- Turns a level wheel axle at 3:1 from an upright pinion.
- Datum: the pinion's axis, which crosses the axle's axis at right angles.
- Pinion: 10 teeth, module 0.6, 20 degrees, shift 0.4, tip circle 7.6 mm. It spans 6.8 to 11.3 mm above the axle's axis and turns at up to 375 rpm.
- Axle: 4 mm, knurled under this part. A fixed collar, 6 mm across, has its near face 18.75 mm from the pinion's axis and takes thrust into a bearing.
- The part is pushed on along the axle toward the collar.
- Room: the housing floor is 11 mm from the axle's axis.
- Torque: 0.12 N m with the wheels held.
- Greased, behind walls.
- 200,000 of them a year.

The mesh depth must not depend on how far somebody presses the gear. So the hub is long enough to reach the collar: 14.8 mm from the tooth roots, which then lie 3.95 mm from the pinion's axis, 0.15 mm clear of its tips. The teeth's thrust, about 6 N with the wheels held, pushes the hub against the collar.

Only the 8 mm behind the teeth grip the axle, with a 3.98 mm bore on the knurl. Beyond that the bore opens to 4.6 mm and more, so pressing stays light.

The 30 teeth stand 1.3 mm high between radii of 8.7 and 10.3 mm. Inside 8.46 mm the pinion has no involute to mesh with; at the outer edge the tips are down to about 0.26 mm. The disc is 21.1 mm across, 0.45 mm clear of the housing floor, and 2 mm thick.

Acetal, moulded in one shot and gated at the rim, suits slow greased teeth.

The part in CadQuery (millimetres):

```python
"""Axle crown. Z is the axle's axis; the tooth roots lie at z = 0, 3.95 mm from the pinion's axis, and the teeth point toward it, along +Z."""

import math
import cadquery as cq

WALL = 2.0
DRAFT = 1.0
RIB_DRAFT = 0.6
PIN_PLAY = 0.05
PRESS_GRIP = 0.02  # on the diameter: 1% of strain at most, and a knurl carries the torque
LEAD_IN = 0.3
MODULE, PRESSURE_ANGLE, SHIFT, TOOTH_THINNING = 0.6, 20, 0.4, 0.04
PINION_TEETH = 10
AXLE_CROWN_TEETH = 30
CROWN_ROOT, CROWN_TOOTH_H, CROWN_BACKLASH = 3.95, 1.3, 0.08  # the root lies this far from the pinion's axis
AXLE_CROWN_FACE = (8.7, 10.35)
CROWN_RIM = 0.2  # of the disc, beyond the teeth
AXLE_D = 4
COLLAR_T = 1.2
CROWN_GRIP = 8
CROWN_HUB_D = 8
WHEEL_WIDTH = 8
TRACK = 56
WHEEL_SIDE_GAP = 1
PARTITION_Y = (TRACK - WHEEL_WIDTH) / 2 - WHEEL_SIDE_GAP  # the wet side of the walls that shut the gears in
BEARING_T = 3


def involute(angle):
    return math.tan(angle) - angle


def half_tooth(teeth, shift, radius):
    """Half the angle that an involute tooth takes at that radius, in radians."""
    pitch_r, pressure = MODULE * teeth / 2, math.radians(PRESSURE_ANGLE)
    thickness = MODULE * (math.pi / 2 + 2 * shift * math.tan(pressure)) - TOOTH_THINNING
    return thickness / (2 * pitch_r) + involute(pressure) - involute(math.acos(min(1, pitch_r * math.cos(pressure) / radius)))


def crown_tooth(teeth, face):
    """One face-gear tooth on +X, standing on z = 0: at each radius it is the rack that rolls on the pinion there."""
    base_r = MODULE * PINION_TEETH / 2 * math.cos(math.radians(PRESSURE_ANGLE))
    sections = []
    for radius in (face[0], sum(face) / 2, face[1] - 0.05):
        rolling_r = radius * PINION_TEETH / teeth
        slope = math.tan(math.acos(base_r / rolling_r))
        half = rolling_r * (math.pi / PINION_TEETH - half_tooth(PINION_TEETH, SHIFT, rolling_r)) - CROWN_BACKLASH / 2
        foot, tip = half + (CROWN_ROOT - rolling_r) * slope, half + (CROWN_ROOT - rolling_r - CROWN_TOOTH_H) * slope
        corners = [(-foot, 0), (foot, 0), (tip, CROWN_TOOTH_H), (-tip, CROWN_TOOTH_H)]
        sections.append(cq.Wire.makePolygon([cq.Vector(radius, y, z) for y, z in corners], close=True))
    return cq.Solid.makeLoft(sections)


COLLAR_Y = PARTITION_Y - BEARING_T - PIN_PLAY - COLLAR_T
CROWN_HUB_LENGTH = COLLAR_Y - CROWN_ROOT

disc_r = AXLE_CROWN_FACE[1] + CROWN_RIM
hub_r = CROWN_HUB_D / 2
hub_root_r = hub_r + (CROWN_HUB_LENGTH - WALL) * math.tan(math.radians(RIB_DRAFT))
bore_r = (AXLE_D - PRESS_GRIP) / 2
relief_r = AXLE_D / 2 + LEAD_IN
relief_mouth_r = relief_r + (CROWN_HUB_LENGTH - CROWN_GRIP) * math.tan(math.radians(DRAFT))

# Half section of the disc and its hub, with a lead-in at both ends of the press fit
body = (
    cq.Workplane("XZ")
    .polyline([
        (bore_r + LEAD_IN, 0),
        (disc_r, 0),
        (disc_r, -WALL),
        (hub_root_r, -WALL),
        (hub_r, -CROWN_HUB_LENGTH),
        (relief_mouth_r, -CROWN_HUB_LENGTH),
        (relief_r, -CROWN_GRIP),
        (bore_r + LEAD_IN, -CROWN_GRIP),
        (bore_r, -CROWN_GRIP + LEAD_IN),
        (bore_r, -LEAD_IN),
    ])
    .close()
    .revolve(360, (0, 0, 0), (0, 1, 0))
)

tooth = crown_tooth(AXLE_CROWN_TEETH, AXLE_CROWN_FACE)
teeth = (
    cq.Workplane("XY")
    .polarArray(0, 0, 360, AXLE_CROWN_TEETH)
    .eachpoint(lambda loc: tooth.moved(loc))
)
crown = body.union(teeth)

result = crown
```
